This plate clamps the four arms of a quadcopter from above and carries the electronics. Take the body centre on its underside as datum, x left, y to the tail.

- Arm screws, M3 x 12, come up at (±27.6, ±23.1). Their heads lie 8 mm below the datum, and they must find their thread in this plate. They are undone at every arm change.
- M3 screws pass through at (±15.25, ±15.25) for the boards and at (±12.5, ±28.5) into 5 mm standoffs that stand on top.
- A two-wire lead drops through near the centre.
- Motor wires cross the top over the arms.

Each arm is lifted by 16 N at (±83, ±69.5), along its own line from the centre. Keep it light. Yearly need: 3,000.

The arm screws are undone often, and a thread cut in thin aluminium would wear. So I put steel press nuts in the plate and make it 3 mm thick, routed from 7075-T6 and anodised.

Each nut sits in a 6.5 mm seat, 1.5 mm deep, sunk from the top, with 1.5 mm of plate left below. The screw comes from below, so tightening pulls the nut into its seat and not out of it. The nut also ends flush, so only the screw's tip stands up under the motor wires, by 1 mm.

The outline is only an X. Its wings reach 43.5 mm along each arm, past the screw at 36 mm, and lobes support the standoffs. Taking moments about the arm's root, some 15 mm from the centre, 16 N at the motor becomes about 16 x 93 / 28.5 = 52 N at the wing's end. Three windows save weight, and the middle one passes the lead.

CAD program (CadQuery, mm):

```python
"""Middle plate."""

import math
import cadquery as cq

MOTOR_X, MOTOR_Y = 83, 69.5
ARM_ANGLE = math.degrees(math.atan2(MOTOR_Y, MOTOR_X))
MIDDLE_T = 3
EDGE_BREAK, LEAD_IN = 0.4, 0.3
M3_CLEAR = 3.2
MID_POST = (12.5, 28.5)
STACK = 30.5  # standard M3 flight stack pattern
WING_END, WING_SCREW = 43.5, 36  # along the arm
MIDDLE_WINDOWS = [(8.5, -29, -14), (11, -11, 11), (8.5, 14, 27)]
PRESS_NUT_H = 1.5
PRESS_NUT_SHANK = 4.2
PRESS_NUT_SEAT = 6.5


def outline(points, thickness):
    """A flat plate from its corners (x, y, radius)."""
    shape = cq.Workplane("XY").polyline([p[:2] for p in points]).close().extrude(thickness)
    for x, y, radius in points:
        corner = cq.selectors.NearestToPointSelector((x, y, thickness / 2))
        shape = shape.edges("|Z").edges(corner).fillet(radius)
    return shape


def both_sides(half):
    """The corners of a shape that is symmetric about x = 0, from those of its +x half."""
    return half + [(-p[0], *p[1:]) for p in half[::-1] if p[0]]


def fore(points):
    return [(p[0], -p[1], *p[2:]) for p in points[::-1]]


def four(x, y):
    return [(x, y), (-x, y), (-x, -y), (x, -y)]


def on_arm(along, across=0, *radius):
    """A point of the rear left arm; across counts toward the aircraft's side."""
    c, s = math.cos(math.radians(ARM_ANGLE)), math.sin(math.radians(ARM_ANGLE))
    return (along * c + across * s, along * s - across * c, *radius)


WING_HOLES, STACK_HOLES, MID_HOLES = four(*on_arm(WING_SCREW)), four(STACK / 2, STACK / 2), four(*MID_POST)
WING = [on_arm(WING_END, 6.7, 5), on_arm(WING_END, -8.4, 5)]
WAIST = (10.6, 0, 11)
POST_LOBE = [on_arm(31.5, -8.8, 4), (14.5, 33, 3.5)]


def rims(plate, d):
    """The edges of a plate's holes of that diameter, on both faces."""
    return plate.edges("%CIRCLE").filter(lambda e: e.IsClosed() and abs(e.radius() - d / 2) < 1e-4)


def window(half, near, far):
    """A lightening window on the centre line."""
    return (
        cq.Workplane("XY")
        .center(0, (near + far) / 2)
        .rect(2 * half, far - near)
        .extrude(MIDDLE_T)
        .edges("|Z")
        .fillet(3)
    )


plate = outline(both_sides(fore(WING + POST_LOBE) + [WAIST] + WING + POST_LOBE), MIDDLE_T)
plate = plate.faces("<Z or >Z").edges().chamfer(EDGE_BREAK)
plate = (
    plate.faces(">Z")
    .workplane(origin=(0, 0, MIDDLE_T))
    .pushPoints(STACK_HOLES + MID_HOLES)
    .hole(M3_CLEAR)
)
plate = rims(plate, M3_CLEAR).chamfer(LEAD_IN)
plate = (
    plate.faces(">Z")
    .workplane(origin=(0, 0, MIDDLE_T))
    .pushPoints(WING_HOLES)
    .cboreHole(PRESS_NUT_SHANK, PRESS_NUT_SEAT, PRESS_NUT_H)
)
for size in MIDDLE_WINDOWS:
    plate = plate.cut(window(*size))

result = plate
```
